A spiral spring in a drum on an exoskeleton's hip has to be wound a little at assembly, and the drum must then be kept from turning. This part does both. Datum: the drum's axis.

- The drum's outer face has a boss 26 mm in diameter, 7 mm proud, and four tapped M4 holes on a 19 mm radius.
- An M8 bolt 120.3 mm from the axis is the anchor. It clamps against a spacer whose end is level with the drum's face; the M4 holes lie at 45° to the line to it.
- A fitter winds the drum 10° by hand, against 0.56 N m, and holds it while the bolt goes in.
- In use the spring pulls with up to 7.3 N m.
- Need: 40 a year, for outdoor use.

Both seats are level, so a flat plate will do: 3.04 mm 7075-T6, cut by laser and anodised, with no bending or milling.

The loads are small. The anchor bolt sees 7.3 / 0.1203 = 61 N, and each M4 screw 7.3 / (4 × 0.019) = 96 N. In its own plane the plate is stiff against both.

Round the drum's axis is a disc of 26 mm radius with a 26.3 mm hole. The boss centres the arm, and the screws only have to turn it. The far end is rounded at 10 mm radius about an 8.4 mm hole.

The fitter's hand sets the rest of the outline. A round lobe of 24 mm radius stands about 51 mm from the axis, to one side of the line to the bolt. Winding there takes about 11 N, and the fingers stay clear of the bolt hole.

CAD program (OpenSCAD, mm):

```openscad
// Drum arm. The drum is wound up by its round grip, then tied to the front stop's bolt.

$fn = 180;

PLATE = 3.04;  // hip, thigh and foot plates
TUBE_THIN = 15.875;  // the short side of the waist, thigh and shank tubes
M4_CLEAR = 4.5;
M8_CLEAR = 8.4;
HIP_RANGE = [-20, 100];
HIP_BUFFER = [25, 13, 53];  // outside, bore, length
FRONT_STOP_ALONG = 104;
DRUM_HUB = [26, 7];
DRUM_SCREW_RADIUS = 19;
ARM_GRIP = [50, 8, 24];  // forward, up, radius
THIGH_AHEAD = 40;

// A point in a plane, turned about the origin.
function turned(point, angle) =
    let (c = cos(angle), s = sin(angle))
    [point[0] * c - point[1] * s, point[0] * s + point[1] * c];

// The direction of the tangent from circle a to circle b, each [x, y, radius], that leaves both on its left.
function heading(a, b) =
    atan2(b[1] - a[1], b[0] - a[0])
    - asin((b[2] - a[2]) / norm([b[0] - a[0], b[1] - a[1]]));

function shifted(point, by, angle = 0) = [point[0], point[1]] + turned(by, angle);

FRONT_STOP = turned([THIGH_AHEAD + (TUBE_THIN + HIP_BUFFER[0]) / 2, -FRONT_STOP_ALONG], HIP_RANGE[1]);
DRUM_ARM = norm(FRONT_STOP);
DRUM_ARM_ANGLE = atan2(FRONT_STOP[1], FRONT_STOP[0]);

// The outline of a band laid anticlockwise round circles [x, y, radius]; a negative radius is a hollow.
module wrapped(circles) {
    n = len(circles);
    ways = [for (k = [0:n - 1]) heading(circles[k], circles[(k + 1) % n])];
    polygon([
        for (k = [0:n - 1])
            let (
                radius = circles[k][2],
                start = ways[(k + n - 1) % n],
                sweep_angle = ((ways[k] - start) % 360 + 360) % 360 - (radius < 0 ? 360 : 0),
                steps = max(1, ceil(abs(sweep_angle) * $fn / 360))
            )
            for (i = [0:steps])
                shifted(circles[k], [0, -radius], start + sweep_angle * i / steps)
    ]);
}

DRUM_SCREWS = [for (k = [0:3]) turned([DRUM_SCREW_RADIUS, 0], 45 + 90 * k)];

grip = concat(turned(ARM_GRIP, -DRUM_ARM_ANGLE), [ARM_GRIP[2]]);

module arm() {
    linear_extrude(height = PLATE, center = true)
        difference() {
            wrapped([
                [0, 0, DRUM_SCREW_RADIUS + 7],
                grip,
                [74, -17, -5],
                [DRUM_ARM, 0, 10],
                [66, 51, -40]
            ]);
            circle(r = DRUM_HUB[0] / 2 + 0.15);
            for (screw = DRUM_SCREWS)
                translate(screw)
                    circle(d = M4_CLEAR);
            translate([DRUM_ARM, 0])
                circle(d = M8_CLEAR);
        }
}

arm();
```
